One pin joins the breaker's main levers to its drive links and also takes both opening springs. Positions are from the middle plane, the same on both sides:

- two drive links, 5 thick, from 5.3 to 10.3, with 12 mm holes; a 10 wide sleeve of 12 bore lies between them
- two lever cheeks, 8 thick, from 11 to 19, with 10 mm holes; they must not spread
- a spring hook of 5 mm wire at 27
- a frame plate at 50

The links push with 5 kN together and swing on the pin. Each spring pulls 560 N, and its hook must not jump off when the breaker slams open. Levers and links are put onto it one after another, on the bench. It has to last 10,000 operations indoors with little grease. 1,200 a year.

Links and sleeve set the middle at 12 mm, less 0.05 to run, and the cheeks set the ends at 10. The shoulders at 11 keep the cheeks apart, and a clip in a groove at 19.1 keeps each from moving out.

Each link brings 2.5 kN, 7.2 mm inside the middle of its cheek: 18 N m, or 107 MPa in the 12 mm part. Outside, a spring's 560 N act 7.9 mm from the clip's groove, which is 8 across: 88 MPa. Both are modest for 42CrMo4. I harden the pin for wear, as the links swing on it, and grind it.

Each hook lies in a neck 8 across and 5.6 wide, and a second clip outside it, at 31.3, stops it from jumping off. The pin ends at 33.8, well inside the plates. It is turned, and both halves are alike, so it can't be fitted the wrong way round.

The part in OpenSCAD (millimetres):

```openscad
// Spring pin. Carries the drive links between the cheeks; each end has a neck for an opening spring, and a clip that keeps the hook from jumping off.

$fn = 96;

RUN = 0.05;
PIN_D = 12;
CHEEK_T = 8;
CHEEK_GAP = 22;
CHEEK_PIN_D = 10 - 0.02;
OPENING_OFF = 27;
OPENING_NECK = 8;
NECK_HALF = 2.8;
HOOK_CLIP = OPENING_OFF + NECK_HALF + 1.5;

// DIN 6799: groove, thickness
CLIP_GROOVE = 8;
CLIP_T = 1;
CLIP_LAND = 1.5;

EDGE = 0.3;

half = CHEEK_GAP / 2;
end = CHEEK_GAP / 2 + CHEEK_T + 0.1;

// from the middle outwards, each step is [diameter, up to z]
steps = [
    [PIN_D - RUN, half],
    [CHEEK_PIN_D, end],
    [8, end + 1.05],
    [CHEEK_PIN_D, OPENING_OFF - NECK_HALF],
    [OPENING_NECK, OPENING_OFF + NECK_HALF],
    [CHEEK_PIN_D, HOOK_CLIP],
    [CLIP_GROOVE, HOOK_CLIP + CLIP_T + 0.05],
    [CHEEK_PIN_D, HOOK_CLIP + CLIP_T + CLIP_LAND]
];

// The half section of a turned piece from z = 0, with its far end chamfered by edge.
module turned(steps, edge) {
    last = len(steps) - 1;
    r = steps[last][0] / 2;
    z = steps[last][1];
    polygon([
        [0, 0],
        for (i = [0 : last]) each [
            [steps[i][0] / 2, i == 0 ? 0 : steps[i - 1][1]],
            [steps[i][0] / 2, steps[i][1] - (i == last ? edge : 0)]
        ],
        [r - edge, z],
        [0, z]
    ]);
}

rotate_extrude() {
    turned(steps, EDGE);
    mirror([0, 1]) turned(steps, EDGE);
}
```
